- Foot of a robot arm; it carries the column and lets the first motor's cables out.
- Datum: the column's axis, and the mounting face as z = 0. The rear is toward -x.
- Frame below: M6 nuts in two slots at y = ±87.5. The foot may cover 250 x 250.
- Column above, at z = 66: spigot 129.9 across and 3 long, flange 160 across, eight M4 on a 150 circle that reach 6 deep.
- The motor's tail hangs through the column down to z = 59.5. Its two cables leave on the +y side at z = 30, through glands M16 (x = -41) and M12 (x = -15).
- On top behind the column: two panel connectors at x = -84, y = ±57 (hole 20, four M3 on a 20.5 square), and a 23 port at x = -93, y = 25.
- Load: 200 N m overturning, 157 N m twist.
- Indoors, glaze mist. 30 a year.

The column wants a round, stiff seat, and the connectors want a flat area behind it. So the plan is round in front and square behind, 160 wide, with its rear face at x = -125. I mill it from 6061-T6; 30 a year don't repay a casting pattern.

A lip 190 wide and 10 thick takes the M6 screws outside the walls, where a key reaches them. Tipping backwards, the two screws at x = 0 have a lever of 125 to the rear edge: 200 / (2 × 0.125) = 800 N each, little for an M6. Two more screws hold at x = -111. Three more such holes stand round the front, but they miss this frame's slots and stay empty.

The inside is hollowed from below to 3.5 mm walls, which also suit the gland nuts. The deck stays 11 thick under the column's flange, because the blind M4 holes go 8.8 deep. Behind the flange it drops to 4, enough for the connectors' M3 threads. The inner corners have a radius of 11 for a stout cutter.

The part in FreeCAD (millimetres):

```python
"""Base."""

import math
import FreeCAD as App
import Part
from FreeCAD import Vector

LEAD = 0.5  # lead-in chamfer
EDGE_BREAK = 0.3  # on the upright edges at the rear
PITCH = {2: 0.4, 2.5: 0.45, 3: 0.5, 4: 0.7, 5: 0.8, 6: 1}
CLEAR = {2: 2.4, 2.5: 2.9, 3: 3.4, 4: 4.5, 5: 5.5, 6: 6.6}
BOARD_PLUG = (15, -15)
PLUG_R = 41
BASE_W, BASE_H, BASE_BACK, BASE_WALL, BASE_DECK, BASE_CORNER = 160, 66, -125, 3.5, 11, 11
REAR_DECK, EXIT_Z = 4, 30  # thin deck under the connector seats; height at which the first motor's cables leave by the +y wall
LIP_W, LIP_T, LIP_PCD, LIP_REAR_X = 190, 10, 175, -111
SEAT_X, SEAT_Y, SEAT_D, SEAT_SCREWS = -84, 57, 20, 20.5  # two connector seats
PORT_AT, PORT_D = (-93, 25), 23
COLUMN_PCD = 150
COLUMN_BOLTS = 8
COLUMN_PILOT = 130
MOTOR_GLAND, ENCODER_GLAND, GLAND_PLAY = 16, 12, 0.2  # cable glands M16 and M12 x 1.5
BASE_GLANDS = {MOTOR_GLAND: (-PLUG_R, BASE_W / 2, EXIT_Z), ENCODER_GLAND: (BOARD_PLUG[1], BASE_W / 2, EXIT_Z)}
DOWN = Vector(0, 0, -1)


def circle_of(pcd, count, start=0):
    return [(pcd / 2 * math.cos(a), pcd / 2 * math.sin(a)) for a in (math.radians(start + 360 * k / count) for k in range(count))]


def bore(d, depth, at, direction=DOWN):
    """A hole into the face at the given point."""
    return Part.makeCylinder(d / 2, depth, Vector(*at), direction)


def tapped(m, screw_in, at):
    """A blind thread for a screw that enters so far, with room for the tap's lead."""
    return [bore(m, screw_in + 2 * PITCH[m], at), bore(m - PITCH[m], screw_in + 4 * PITCH[m], at)]


def d_shape(d, reach, height):
    """Half round about the origin, and square at the end that lies reach away along -x."""
    r = d / 2
    arc = Part.Arc(Vector(0, -r, 0), Vector(r, 0, 0), Vector(0, r, 0)).toShape()
    sides = Part.makePolygon([Vector(0, r, 0), Vector(-reach, r, 0), Vector(-reach, -r, 0), Vector(0, -r, 0)])
    return Part.Face(Part.Wire([arc] + sides.Edges)).extrude(Vector(0, 0, height))


def rear_edges(shape, reach):
    """The upright edges at the square end."""
    return [e for e in shape.Edges if e.BoundBox.ZLength > 1 and e.CenterOfMass.x < -reach + 0.01]


def rear_pocket(height):
    """Room behind the column's ring, with rounded corners."""
    r = BASE_CORNER
    ring = BASE_W / 2 + 1
    back = BASE_BACK + BASE_WALL
    side = BASE_W / 2 - BASE_WALL
    cy = side - r
    tip_x = -math.sqrt((ring + r) ** 2 - cy ** 2)
    ring_x, ring_y = tip_x * ring / (ring + r), cy * ring / (ring + r)
    mid = (math.pi / 2 + math.atan2(-cy, -tip_x)) / 2
    k = r * math.sqrt(0.5)
    edges = [
        Part.LineSegment(Vector(back, -cy, 0), Vector(back, cy, 0)).toShape(),
        Part.Arc(Vector(ring_x, ring_y, 0), Vector(-ring, 0, 0), Vector(ring_x, -ring_y, 0)).toShape(),
    ]
    for s in (1, -1):
        edges += [
            Part.Arc(Vector(back, s * cy, 0), Vector(back + r - k, s * (cy + k), 0), Vector(back + r, s * side, 0)).toShape(),
            Part.LineSegment(Vector(back + r, s * side, 0), Vector(tip_x, s * side, 0)).toShape(),
            Part.Arc(
                Vector(tip_x, s * side, 0),
                Vector(tip_x + r * math.cos(mid), s * (cy + r * math.sin(mid)), 0),
                Vector(ring_x, s * ring_y, 0),
            ).toShape(),
        ]
    return Part.Face(Part.Wire(Part.sortEdges(edges)[0])).extrude(Vector(0, 0, height))


LIP_HOLES = [*circle_of(LIP_PCD, 8, -90)[:5], (LIP_REAR_X, -LIP_PCD / 2), (LIP_REAR_X, LIP_PCD / 2)]

lip = d_shape(LIP_W, -BASE_BACK, LIP_T)
lip = lip.makeChamfer(EDGE_BREAK, rear_edges(lip, -BASE_BACK))
body = d_shape(BASE_W, -BASE_BACK, BASE_H)
body = body.makeChamfer(EDGE_BREAK, rear_edges(body, -BASE_BACK))
part = lip.fuse(body).removeSplitter()

# hollow from below
hollow_reach = -BASE_BACK - BASE_WALL
hollow = d_shape(BASE_W - 2 * BASE_WALL, hollow_reach, BASE_H - BASE_DECK)
hollow = hollow.makeFillet(BASE_CORNER, rear_edges(hollow, hollow_reach))
part = part.cut(hollow)
part = part.cut(rear_pocket(BASE_H - REAR_DECK)).removeSplitter()

holes = []
for thread, at in BASE_GLANDS.items():
    holes.append(bore(thread + GLAND_PLAY, BASE_WALL, at, Vector(0, -1, 0)))

holes.append(bore(COLUMN_PILOT, BASE_DECK, (0, 0, BASE_H)))
holes.append(Part.makeCone(COLUMN_PILOT / 2 + LEAD, COLUMN_PILOT / 2, LEAD, Vector(0, 0, BASE_H), DOWN))
for x, y in circle_of(COLUMN_PCD, COLUMN_BOLTS):
    holes += tapped(4, 6, (x, y, BASE_H))
holes.append(bore(PORT_D, BASE_DECK, (*PORT_AT, BASE_H)))
for seat_y in (-SEAT_Y, SEAT_Y):
    holes.append(bore(SEAT_D, BASE_DECK, (SEAT_X, seat_y, BASE_H)))
    for dx in (-SEAT_SCREWS / 2, SEAT_SCREWS / 2):
        for dy in (-SEAT_SCREWS / 2, SEAT_SCREWS / 2):
            holes.append(bore(3, BASE_DECK, (SEAT_X + dx, seat_y + dy, BASE_H)))

for x, y in LIP_HOLES:
    holes.append(bore(CLEAR[6], LIP_T, (x, y, LIP_T)))

result = part.cut(holes).removeSplitter()
Part.show(result)
```
